Datum: underside of the lower bearing, z up, in mm.
- A piston's straight stroke turns this shaft by 180°, and the shaft carries a gripper head.
- Nut: bronze, 9 high, bore 8.7, right-hand square thread to Ø12, three starts, lead 24. Its top travels from z −17.5 to −5.5.
- Below, a cup closes in to z −23.9.
- Bearings: two 12 × 21 × 5, at z 0–5 and 6–11, with a spacer between.
- Air seal: housing bore Ø21.2, straight from z −3.8 to 0; the cylinder ends at z −5.
- Head plate: rests on the upper inner ring; its seat is Ø12 with flats 10.7 apart, z 11 to 17.5.
- A hollow M9 × 0.5 screw from above clamps the plate and covers an O-ring 5.5 × 1.5.
- A Ø5.96 rod slides through the middle.
- 1.4 Nm torque, 10 Nm tilt, 960 N down.
- 600 shafts a year.

Tilt governs the top end and wear the bottom. Pre-hardened 42CrMo4 suits both and needs no hardening after the thread is cut, so nothing warps. The shaft is turned from bar, the flats are milled and the bearing seat is ground.

The thread is Ø11.8 over an 8.4 root. Its grooves are 0.1 wider than half the pitch, for running play, and end in a relief under the collar. That collar, Ø21 and 4.2 high, carries a capped seal. On it a 0.5 mm step of Ø14.6 bears on the inner ring only.

The top is Ø11.98 with flats 10.62 apart: the rounds centre the plate and the flats drive it. The flats' shoulder and the shaft's end both stay 0.5 short, so the plate clamps on the bearing and nowhere else. The M9 thread leaves only 0.8 mm of wall at the flats. Even there, 10 Nm makes about 100 MPa.

The part in FreeCAD (millimetres):

```python
"""Helix shaft. Hollow shaft with a steep right-hand thread and a seal collar. Origin: its lower end."""

import FreeCAD as App
import Part
from FreeCAD import Vector
from math import atan2, cos, pi, sin, sqrt

LEAD = 0.3          # lead-in of bores, spigots and shaft ends
SLIP = 0.02         # clearance of a locating fit
FLAT_PLAY = 0.08    # across milled drive flats, off the shaft
THICK_WIDTH = 2.0
CAP_DEPTH = 1.7
ROD_WAY = 6.2
HELIX_LEAD = 24
HELIX_STARTS = 3
HELIX_PITCH = HELIX_LEAD / HELIX_STARTS
NUT_D = 12
NUT_BORE = 8.7
HELIX_PLAY = 0.1
BEARING_ID, BEARING_OD, BEARING_W = 12, 21, 5
SHAFT_SEAT = BEARING_ID + 0.006
LIP_H = 1
SHOULDER_D, SHOULDER_H = 14.6, 0.5  # bears on the inner rings only
CAM_D, CAM_ROOT_D, CAM_L = NUT_D - 0.2, NUT_BORE - 0.3, 19
CAM_RELIEF_D, CAM_RELIEF = CAM_ROOT_D - 0.2, 3
SEAL_BORE = 21.2                    # the lower bearing passes through it without touching
SEAL_COLLAR_D, SEAL_COLLAR_H = SEAL_BORE - 0.2, 4.2
SHAFT_SHOULDER = CAM_L + SEAL_COLLAR_H + SHOULDER_H
SHAFT_FLATS, SHAFT_FLATS_L, SHAFT_CORNER = 10.7, 6.5, 2
SHAFT_ROOM = 0.5                    # the flats' shoulder and the shaft's end clear the turning plate, which seats on the inner ring alone
SHAFT_L = SHAFT_SHOULDER + 2 * BEARING_W + LIP_H + SHAFT_FLATS_L - SHAFT_ROOM
# hollow screw, with the rod seal under it
GLAND_D, GLAND_DEPTH = 9, 5.2
GLAND_PILOT, GLAND_DRILLED = 8.5, 7.5
GLAND_LEAD = 0.2                    # chamfer at the mouth


def turned(points):
    """A turned piece from its (radius, z) outline."""
    outline = [Vector(r, 0, z) for r, z in points]
    face = Part.Face(Part.makePolygon(outline + outline[:1]))
    return face.revolve(Vector(0, 0, 0), Vector(0, 0, 1), 360)


def groove(d, floor_d, z, width):
    """The four corners of an O-ring groove in a (radius, z) outline, from z upward."""
    return [(d / 2, z), (floor_d / 2, z), (floor_d / 2, z + width), (d / 2, z + width)]


def bar_outline(d, z0, z1, edge=LEAD):
    """The outside of a round from z0 up to z1, chamfered at both ends."""
    return [(d / 2 - edge, z0), (d / 2, z0 + edge), (d / 2, z1 - edge), (d / 2 - edge, z1)]


def cut_helix(piece, inner_d, outer_d, width, z0, z1, phase):
    """Cuts the steep thread's right-hand grooves from z0 to z1; the middle of one crosses +X at the height phase."""
    start = z0 - width
    helix = Part.makeHelix(HELIX_LEAD, z1 + width - start, inner_d / 2)
    r0, r1 = inner_d / 2, outer_d / 2
    profile = Part.makePolygon([Vector(r0, 0, -width / 2), Vector(r1, 0, -width / 2),
                                Vector(r1, 0, width / 2), Vector(r0, 0, width / 2),
                                Vector(r0, 0, -width / 2)])
    cutter = Part.Wire(helix).makePipeShell([profile], True, True)
    cutter.translate(Vector(0, 0, start))
    cutter = cutter.cut(Part.makeCylinder(outer_d, 2 * width, Vector(0, 0, z1)))
    for i in range(HELIX_STARTS):
        angle = (start - phase) * 360 / HELIX_LEAD + i * 360 / HELIX_STARTS
        piece = piece.cut(cutter.rotated(Vector(0, 0, 0), Vector(0, 0, 1), angle))
    return piece


COLLAR_SEAL_Z = CAM_L + (SEAL_COLLAR_H - THICK_WIDTH) / 2
CAM_END = CAM_L - CAM_RELIEF


def shaft_flats(z, round_play=0.0, flat_play=0.0):
    """The rounds centre the turning plate, and the flats drive it."""
    r, flat, corner = (BEARING_ID - round_play) / 2, (SHAFT_FLATS - flat_play) / 2, SHAFT_CORNER
    # centre of a corner's arc, its end on the round and its middle
    cy = flat - corner
    cx = sqrt((r - corner) ** 2 - cy ** 2)
    tx, ty = cx * r / (r - corner), cy * r / (r - corner)
    middle = (atan2(cy, cx) + pi / 2) / 2
    mx, my = cx + corner * cos(middle), cy + corner * sin(middle)
    edges = []
    for s in (1, -1):
        edges += [
            Part.Arc(Vector(s * tx, -s * ty, z), Vector(s * r, 0, z), Vector(s * tx, s * ty, z)).toShape(),
            Part.Arc(Vector(s * tx, s * ty, z), Vector(s * mx, s * my, z), Vector(s * cx, s * flat, z)).toShape(),
            Part.LineSegment(Vector(s * cx, s * flat, z), Vector(-s * cx, s * flat, z)).toShape(),
            Part.Arc(Vector(-s * cx, s * flat, z), Vector(-s * mx, s * my, z), Vector(-s * tx, s * ty, z)).toShape(),
        ]
    return Part.Face(Part.Wire(edges))


collar_top, flats_z = CAM_L + SEAL_COLLAR_H, SHAFT_L - SHAFT_FLATS_L
collar = bar_outline(SEAL_COLLAR_D, CAM_L, collar_top)
shaft = turned([(0, 0), *bar_outline(CAM_D, 0, CAM_L)[:2], *groove(CAM_D, CAM_RELIEF_D, CAM_END, CAM_RELIEF)[:3], *collar[:2],
                *groove(SEAL_COLLAR_D, SEAL_BORE - 2 * CAP_DEPTH, COLLAR_SEAL_Z, THICK_WIDTH), *collar[2:],
                (SHOULDER_D / 2, collar_top), (SHOULDER_D / 2, SHAFT_SHOULDER), (SHAFT_SEAT / 2, SHAFT_SHOULDER),
                *bar_outline(SHAFT_SEAT, 0, SHAFT_L)[2:], (0, SHAFT_L)])

flats = shaft_flats(flats_z, SLIP, FLAT_PLAY).extrude(Vector(0, 0, SHAFT_FLATS_L))
shaft = shaft.cut(Part.makeCylinder(BEARING_OD / 2, SHAFT_FLATS_L, Vector(0, 0, flats_z)).cut(flats))

shaft = shaft.cut(Part.makeCylinder(ROD_WAY / 2, SHAFT_L + 2, Vector(0, 0, -1)))
shaft = shaft.cut(Part.makeCone(ROD_WAY / 2 + LEAD, ROD_WAY / 2, LEAD))

shaft = shaft.cut(turned([(0, SHAFT_L), (GLAND_D / 2 + GLAND_LEAD, SHAFT_L), (GLAND_D / 2, SHAFT_L - GLAND_LEAD),
                          (GLAND_D / 2, SHAFT_L - GLAND_DEPTH), (GLAND_PILOT / 2, SHAFT_L - GLAND_DEPTH),
                          (GLAND_PILOT / 2, SHAFT_L - GLAND_DRILLED), (0, SHAFT_L - GLAND_DRILLED)]))

shaft = cut_helix(shaft, CAM_ROOT_D, CAM_D + 1, HELIX_PITCH / 2 + HELIX_PLAY, 0, CAM_END + 1, 0)

result = shaft.removeSplitter()
Part.show(result)
```
